Design the masked head of a toy robot. It is fixed under a hatch, which hides it in the car and raises it with the robot.

Datum: the end face of the hatch's screw boss. Heights run up the face, in mm.

- Screw boss: Ø4.4, for a 2.2 × 6.5 tapping screw, at height -3.4.
- Peg on the hatch: Ø3, at height 24, ending 3.5 in front of the datum; it may be cemented.
- Hatch surface behind the head, on the middle line: 6.4 behind the datum at height 0, 5.6 at 5, 5.3 at 10, 3.8 at 23, 2.3 at 31; up to 0.4 less at the head's sides.
- Room: the head passes an opening 26 wide. From height 25 upward, a fixed part stands 11 in front of the datum.
- Load: handling only; children will grip it.
- 200,000 a year, indoor use.

A solid head would cool slowly and sink in the face, so this one is a mask: a moulded ABS shell with 1.6 mm walls, open toward the hatch, which covers the hollow. Its rear edge follows the hatch's curve, 0.5 to 1.6 mm clear of it. Silver paint finishes it.

The plates and studs stand on that wall. Over a plain hollow it would grow to 3.8 mm at the brow's beak, about 4 mm at the mouth and about 5 mm under the floor of the peg's socket, and the face would still sink there. So the hollow follows brow, cheeks, jaws, nose and mouth, and leaves about 2 mm of wall behind them, 2.6 mm at the beak. The boss round the socket stands on that wall and ends on a curve inside the brow, as a flat end would break through above the beak. The socket goes 3.3 mm past the peg, which leaves about 1 to 2.8 mm under its floor.

The skull is 20 mm wide and the armour adds up to 0.7 mm a side, which passes the 26 mm opening. Brow, cheeks and jaw are plates that stand up to 2.2 mm proud. The face reaches about 9.5 mm forward, inside the 11 mm.

One screw alone would let a child twist the head. It is therefore held twice. At the neck, a 1.6 mm flange with a 2.5 mm hole lies on the boss, so the screw bites 4.9 mm, and two gussets stiffen the flange. In the crown, a boss with a 3.1 mm socket, 9.8 mm deep, takes the cemented peg.

The part in CadQuery (millimetres):

```python
"""Head."""

import math
import cadquery as cq

WALL = 1.6  # of shells
DRAFT = 1
RIB_DRAFT = 0.6
LEAD_IN = 0.4
EYE = 5.4  # across the boss round the peg
CLEAR = 2.5
HEAD_FOOT = -129
HEAD_SCREW = -125.6
HEAD_PEG = -153
HEAD_PEG_D, HEAD_PEG_FROM, HEAD_PEG_L = 3, 3, 6.5  # cemented in the crown
SOCKET_L = HEAD_PEG_L + 3.3  # goes past the peg, so that the face is not thick over it
HEAD_BACK = [(0.2, 34), (2.9, 23), (4.3, 10), (5, -6)]  # (y, z): line of the rear edge, just clear of the hatch
SKULL = [
    (7.6, -4.6, 4.6, -6), (10.5, -7.4, 7.4, -7), (14.5, -9, 9, -6.6), (19, -10, 10, -7), (24, -10, 10, -7.2),
    (28, -8.8, 8.8, -4.4), (31, -6, 6, -0.6)
]
SKULL_BACK = 7
MASK = [  # brow, its beak and crest, temples, cheeks, jaws, snout
    (1.4, [(0, 18.9), (4.5, 22.4), (8.2, 24.8), (7.6, 26.6), (5.4, 27.2), (4.6, 30.4), (0, 30.6)]),
    (2.2, [(0, 19.8), (4.4, 25), (0, 23.4)]),
    (1.9, [(0, 25), (3.4, 26.8), (3, 29.8), (0, 30)]),
    (0.8, [(3, 20.4), (8.6, 25.6), (9.8, 25.8), (10.5, 21.4), (5.4, 20)]),
    (1.2, [(3.6, 16), (6.4, 13.6), (9.9, 15.4), (10.7, 19.4), (7, 16.9)]),
    (1, [(2, 13.4), (3.2, 15), (7.6, 12.2), (5.4, 9.9), (4, 9.7)]),
    (1.5, [(0, 8), (2.2, 8.2), (3.6, 9.7), (1.6, 13.3), (0, 13)]),
]
CORES = [  # hollow behind brow, cheeks, jaws, nose, mouth: how far it passes the skull's surface, and its outline
    (-0.4, [(0, 20.1), (0.9, 20.8), (0.9, 23), (3.3, 23), (6.4, 25.1), (6.2, 25.8), (2.4, 26.6), (2.4, 28.4), (0, 28.4)]),
    (-1, [(4.6, 15.8), (6.5, 14.2), (9.5, 16.2), (10, 18.3), (7.2, 16.4)]),
    (-1, [(2.7, 13.3), (3.4, 14.2), (6.2, 12), (5.1, 10.5), (4.3, 10.4)]),
    (-1, [(0, 14.6), (0.9, 14.6), (0.9, 16.2), (0, 16.2)]),
    (0.3, [(0, 9.4), (1.5, 9.4), (0.9, 11.8), (0, 11.8)]),
]
FACE_STUDS = [((0, 10.4), 3.8, -9.5), ((0, 15.4), 2.2, -8), ((3.9, 18.2), 2.2, -6.9), ((-3.9, 18.2), 2.2, -6.9)]  # mouth, nose, eyes: place, diameter, front
COLLAR, COLLAR_Y = [(0, -0.6), (9, -0.6), (9, 7.6), (7, 9.4), (0, 9.4)], -6.4
COLLAR_RIBS = (3.4, 6.6)
HEAD_FLANGE, HEAD_FLANGE_R = [(-4, -6.2), (4, -6.2), (4, 0), (-4, 0)], 2
HEAD_GUSSET, HEAD_GUSSET_X = [(-1, -4.6), (-1, 0), (-5.6, 0), (-5.6, -1)], (2.6, 3.9)  # (y, z)


def side(x):
    """The workplane across the toy at x; sketches on it are (y, z)."""
    return cq.Workplane("YZ", origin=(x, 0, 0))


def front(y):
    """The workplane at y that faces the nose; sketches on it are (x, z)."""
    return cq.Workplane("XZ", origin=(0, y, 0))


def both(body):
    """The solids of a body, each with its twin at -x."""
    solids = body.solids().vals()
    return body.newObject(solids + [solid.mirror("YZ") for solid in solids])


def whole(half):
    """A symmetric outline from its half at +x."""
    return [*half, *((-x, z) for x, z in reversed(half) if x)]


def inset(corners, by):
    """Corners (u, v) moved inward, so that each side moves by `by`."""
    spots = [complex(*corner) for corner in corners]
    hand = math.copysign(1, sum((a.conjugate() * b).imag for a, b in zip(spots, spots[1:] + spots[:1])))
    moved = []
    for k, spot in enumerate(spots):
        before, after = (step / abs(step) for step in (spot - spots[k - 1], spots[(k + 1) % len(spots)] - spot))
        turn = after / before
        spot += 1j * hand * by * (before + after) / (1 + turn.real)
        moved.append((spot.real, spot.imag))
    return moved


def lean(height, draft=DRAFT):
    return abs(height) * math.tan(math.radians(draft))


def prism(y, corners, height, draft, by=0):
    """An outline drawn out from y toward the nose; draft narrows it on the way."""
    return (
        front(y)
        .polyline(inset(corners, by)).close()
        .workplane(offset=height)
        .polyline(inset(corners, by + lean(height, draft))).close()
        .loft(ruled=True)
    )


def post(y, at, d, height, draft):
    """A round boss or hole that starts with diameter d at y and goes toward the nose."""
    return cq.Solid.makeCone(
        d / 2, d / 2 - lean(height, draft), height, cq.Vector(at[0], y, at[1]), cq.Vector(0, -1, 0)
    )


def limb(rows, back, by=0):
    """A rounded relief that stands on the plane y = back; its two ends lean in, for draft."""
    wires = []
    for k, (z, x0, x1, y) in enumerate(rows):
        end = (k == 0) - (k == len(rows) - 1)
        middle, half, depth = (x0 + x1) / 2, (x1 - x0) / 2 - by, back - y - by
        curve = [(-1, 0), (-0.96, 0.77), (-0.6, 1.215), (0.6, 1.215), (0.96, 0.77), (1, 0)]
        poles = [
            cq.Vector(middle + half * u, back - depth * v, z + end * (by + lean(depth * v, 3))) for u, v in curve
        ]
        wires.append(cq.Wire.assembleEdges([cq.Edge.makeBezier(poles), cq.Edge.makeLine(poles[-1], poles[0])]))
    return cq.Solid.makeLoft(wires)


def plated(rows, back, plates):
    """Armour on a limb. An outline that starts on the middle line is a half; the others have a twin at -x."""
    solids = []
    for proud, corners in plates:
        centred = corners[0][0] == 0
        plate = prism(back + 1, whole(corners) if centred else corners, 22, RIB_DRAFT).intersect(
            limb(rows, back, -proud)
        )
        solids += (plate if centred else both(plate)).solids().vals()
    return cq.Workplane().newObject(solids)


def fin(profile, x0, x1, parting):
    """A gusset, which thins toward the nose from y = parting."""
    low = min(y for y, _ in profile) - 1
    thin = lean(parting - low, RIB_DRAFT)
    wedge = (
        cq.Workplane("XY")
        .polyline([(x0 + thin, low), (x1 - thin, low), (x1, parting), (x0, parting)]).close()
        .extrude(20, both=True)
    )
    return side(x0 - 1).polyline(profile).close().extrude(x1 - x0 + 2).intersect(wedge)


def skull(by=0):
    collar = prism(SKULL_BACK + by, whole(COLLAR), SKULL_BACK - COLLAR_Y, DRAFT, by)
    return cq.Workplane().newObject([limb(SKULL, SKULL_BACK + by, by), collar.val()])


def head_trim():
    return side(-20).polyline([*HEAD_BACK, (30, HEAD_BACK[-1][1]), (30, HEAD_BACK[0][1])]).close().extrude(40)


screw, socket = (0, HEAD_FOOT - HEAD_SCREW), (0, HEAD_FOOT - HEAD_PEG)

studs = cq.Workplane().newObject([post(-4, at, d + 0.6, -4 - y, 5) for at, d, y in FACE_STUDS])
rib_low, rib_high = COLLAR[0][1] + 0.6, COLLAR[2][1] - 0.2
ribs = (
    front(COLLAR_Y + 0.5)
    .pushPoints([(way * x, (rib_low + rib_high) / 2) for x in COLLAR_RIBS for way in (1, -1)])
    .rect(1.8, rib_high - rib_low)
    .extrude(1.3)
)
head = (
    cq.Workplane()
    .union(skull())
    .union(plated(SKULL, SKULL_BACK, MASK))
    .union(studs)
    .union(ribs)
    .cut(skull(WALL))
    .cut(plated(SKULL, SKULL_BACK, CORES))  # the hollow follows the plates
    .cut(head_trim())
)

# flange for the screw with its two gussets, and socket for the peg on the hatch
flange = front(0).polyline(HEAD_FLANGE).close().extrude(WALL).edges("|Y and <Z").fillet(HEAD_FLANGE_R)
boss = cq.Workplane(obj=post(HEAD_PEG_FROM, socket, EYE, SOCKET_L + WALL, -RIB_DRAFT)).intersect(
    limb(SKULL, SKULL_BACK, -0.4)
)  # ends inside the brow
head = (
    head.union(flange)
    .union(both(fin(HEAD_GUSSET, *HEAD_GUSSET_X, HEAD_GUSSET[0][0])))
    .union(boss)
    .cut(post(HEAD_PEG_FROM, socket, HEAD_PEG_D + 0.1, SOCKET_L, RIB_DRAFT))
    .cut(post(HEAD_PEG_FROM, socket, HEAD_PEG_D + 2 * LEAD_IN, LEAD_IN + 0.1, 45))  # lead-in
    .cut(front(1).moveTo(*screw).circle(CLEAR / 2).extrude(4))
)

result = head
```
